One of two level members between a spray drone's legs, this one carries the front of the tank and also the pump's shelf. Measure from its middle.

- Clamps at both ends take 16 mm round. Their M3 bolts cross it level at ±201, and the legs, which lean inward at 23 degrees as they rise, begin at ±217 at the height of its axis.
- The tank's flat bottom rests on it from -57 to +57. In a landing of 8 g it presses with about 350 N, mostly at the flat's two edges.
- The shelf, about 0.45 kg with all that it carries, hangs on level M3 bolts at ±56. Each bolt runs in a spacer, 5 mm outside and 16 long, that enters from the tank's side and stops against the opposite wall from within.
- Wet with pesticide. 300 a year.

The landing is the load to check. Each edge of the tank presses with 175 N, 144 mm inside the end bolt: 175 x 144 = 25 N m. A 16 x 1 tube has a section modulus of 166 mm³, so it sees 152 MPa, and the shelf adds some 15, against about 275 for 6061-T6. The rest is reserve for a nose-down landing, which throws more of the tank onto this tube.

It is drawn tube, sawn to 424 mm, then drilled in a jig and anodised. At that length its top edge still clears the leaning legs by more than 1 mm.

All holes are level, at mid-height, where this bending hardly strains the wall. The end bolts have 3.2 mm holes. For the shelf, the wall on the tank's side is opened to 5.2 so that the spacer enters, while the other wall keeps 3.2 and stops it. The bolt then tightens against the spacer and can't flatten the tube.

The model, in CadQuery:

```python
"""Far brace. It lies along x from one end, so its middle is at x = 212; -y is the tank's side, z is up."""

from math import radians, tan
import cadquery as cq

M3_CLOSE = 3.2
GEAR_WALL = 1
BRACE_D = 16
SKID_X = 275
FOAM_D = 28
SKID_Z = FOAM_D / 2
SPLAY = 23
BRACE_Z = 127
BRACE_SEAT = 15
BRACE_BOLT = 26
BRACE_SLEEVE = (5, M3_CLOSE, 16)
SLEEVE_PLAY = 0.2


def leg_x(z):
    return SKID_X - (z - SKID_Z) * tan(radians(SPLAY))


BRACE_L = 2 * (leg_x(BRACE_Z) - BRACE_SEAT)
SHELF_BOLT_X = 56


def bolt_holes(xs, hole_d):
    return cq.Workplane("XZ").pushPoints([(x, 0) for x in xs]).circle(hole_d / 2).extrude(BRACE_D, both=True)


def sleeve_holes(xs, sleeve):
    """A bolt's hole through a tube, opened up in one wall for the sleeve that keeps the bolt from crushing it."""
    opening = (
        cq.Workplane("XZ")
        .pushPoints([(x, 0) for x in xs])
        .circle((sleeve[0] + SLEEVE_PLAY) / 2)
        .extrude(BRACE_D)
    )
    return bolt_holes(xs, sleeve[1]).union(opening)


BRACE_END_HOLES = [BRACE_BOLT - BRACE_SEAT, BRACE_L - BRACE_BOLT + BRACE_SEAT]
FAR_BRACE_HOLES = [BRACE_L / 2 + s * SHELF_BOLT_X for s in (-1, 1)]

tube = (
    cq.Workplane("YZ")
    .circle(BRACE_D / 2)
    .circle(BRACE_D / 2 - GEAR_WALL)
    .extrude(BRACE_L)
    .cut(bolt_holes(BRACE_END_HOLES, M3_CLOSE))
    .cut(sleeve_holes(FAR_BRACE_HOLES, BRACE_SLEEVE))
)

result = tube
```
